Behind a kiosk's display shelves, a plywood wall is hung on two horizontal members that span 2,750 mm between welded steel end frames of 45 mm square tube, and lie flush with them front and back. Measured from mid-span, the wall's M6 screws arrive from the front at 352, 552 and 1,256 mm to each side, on the member's centre line, and the wall must lie flat against its face. One member carries up to 700 N, spread along it, from wall, shelves, stock and a header. The room is dry, and 200 members are needed a year.

Flush with 45 mm frames on both faces means 45 mm square tube, so this is a sawn length of steel, 2,750 mm, welded between the frames and coated with them.

Taken as simply supported, 700 N gives 700 × 2.75 / 8 = 241 N m. With 3 mm wall and rounded corners the section modulus is 6,350 mm³, so the stress is 38 MPa and the sag about 6 mm. The welded ends reduce that sag.

The screws need threads in a closed tube, so I set six M6 rivet nuts from the front. Their 9 mm holes are countersunk to 11 mm to bring the heads flush, and the wall then lies flat. The countersink is 1 mm deep, which leaves 2 mm of the 3 mm wall straight for the nut to grip. A 2 mm tube would leave only 1 mm. The holes sit at mid-height, where the downward load hardly stresses the tube.

The part in build123d (millimetres):

```python
"""Wall rail."""

from build123d import *

TUBE_WALL = 3
TUBE_R = 4
ROOM_Y = 1420
FRAME = 45
RAIL_WALL = 2
INSIDE_Y = ROOM_Y - FRAME
WALL_PANEL = 904
RIVET_NUT = {4: (6, 8, 8.5, 4.5), 6: (9, 11, 11.5, 6.5)}  # hole, head, length as set, thread
DOWN = (Align.CENTER, Align.CENTER, Align.MAX)


def facing(point, normal):
    return Plane(point, z_dir=normal).location


def drill(places, d, depth):
    with Locations(*places):
        Cylinder(d / 2, depth, align=DOWN, mode=Mode.SUBTRACT)


def countersink(places, d):
    with Locations(*[place * Pos(0, 0, 1) for place in places]):
        Cone(1, d / 2 + 1, d / 2, align=DOWN, mode=Mode.SUBTRACT)


def rivet_nut_holes(places, m, wall=TUBE_WALL):
    drill(places, RIVET_NUT[m][0], wall)
    countersink(places, RIVET_NUT[m][1])


def tube_section(w, h, wall=TUBE_WALL, r=TUBE_R, plane=Plane.XY):
    with BuildSketch(plane) as sketch:
        RectangleRounded(w, h, r)
        RectangleRounded(w - 2 * wall, h - 2 * wall, r - wall, mode=Mode.SUBTRACT)
    return sketch.sketch


def make_room_rail(wall=RAIL_WALL):
    with BuildPart() as tube:
        extrude(tube_section(FRAME, FRAME, wall, plane=Plane.XZ), INSIDE_Y, both=True)
    return tube.part


def wall_bolts(panel):
    return [panel * WALL_PANEL + s * (WALL_PANEL / 2 - 100) for s in (-1, 1)]


WALL_NUTS = [facing((FRAME / 2, y, 0), (1, 0, 0)) for k in (-1, 0, 1) for y in wall_bolts(k)]

with BuildPart() as tube:
    add(make_room_rail(TUBE_WALL))
    rivet_nut_holes(WALL_NUTS, 6)

result = tube.part
```
